A gloved finger switches a spirit level's light with this part. Take heights in mm from the inner face of the cover, outward positive.

The cover is 2.5 thick with a 14.6 hole, and the key should end level with its outside. The circuit board's face is at −7. On the hole's axis the board carries a tactile switch, 6 x 6, with pins out to 4.5 either way; its 3.5 plunger has its top at −2, travels 0.25 and clicks at 2.6 N. Posts between cover and board leave a free radius of 13.5. The board has a 1.5 vent hole at radius 9.2, which must stay open to the space under the key.

We want the click within 1 mm of stroke and at no more than 5 N in all. Thumbs will push far harder than that, and the switch must survive it. Keep plaster dust out. 30,000 a year.

Key, return spring and dust seal can be one piece if the material is elastic, so it is compression moulded in silicone.

The 14 mm key fills the hole with 0.3 mm of play and ends flush. Under it a short stem stops 0.3 mm above the plunger. The plunger takes 0.3 + 0.25 = 0.55 mm. Under 2.6 N the soft stem, 1.7 mm long and 9.6 mm² in section, also gives by 2.6 x 1.7 / (1.7 x 9.6) = 0.27 mm, with about 1.7 MPa for silicone of 40 Shore A. So the click comes after about 0.8 mm. The key above the stem gives a little too, which brings the click close to the 1 mm allowed; the stroke is still to be tested on a moulded key. The force is the switch's 2.6 N plus the membrane's, about 1 N at that stroke, estimated at 3.6 N in all and still to be tested.

Round the switch runs a collar, radius 5.8 to 8, clear of the pins. It lands on the board after 1 mm, so the board takes most of a hard push and the switch is spared.

A 0.5 mm membrane joins the collar to an outer rim and brings the key back. The rim is 7.9 mm tall in a 7 mm space, so it is squeezed by 0.9 mm and seals against dust. The vent lies between collar and rim and stays open.

The model, in CadQuery:

```python
"""Button. A key on a membrane. Its rim is squeezed between panel and board; past the click, its collar lands on the board and spares the switch."""

import cadquery as cq

WEB_Z = 15
SKIN = 2.5
BOARD_T = 1.6
BOARD_Z = 6.4
SWITCH_H = 5
BUTTON_D, STEM_R, STOP_R, RIM_R, MEMBRANE_T = 14, 1.75, (5.8, 8), (10.5, 12), 0.5  # 40 Shore A: with the switch, it clicks at about 3.6 N
BUTTON_PLAY, BUTTON_STROKE, RIM_SQUEEZE = 0.3, 1, 0.9
BUTTON_ROOM = WEB_Z - BOARD_Z - BOARD_T

button = cq.Workplane("XY").circle(BUTTON_D / 2).extrude(SKIN).faces(">Z").edges().fillet(0.6)
stem = cq.Workplane("XY").circle(STEM_R).extrude(-(BUTTON_ROOM - SWITCH_H - BUTTON_PLAY))
button = button.union(stem)
for (inner, outer), depth in ((STOP_R, BUTTON_ROOM - BUTTON_STROKE),
                              ((STOP_R[1], RIM_R[0]), MEMBRANE_T), (RIM_R, BUTTON_ROOM + RIM_SQUEEZE)):
    button = button.union(cq.Workplane("XY").circle(outer).circle(inner).extrude(-depth))

result = button
```
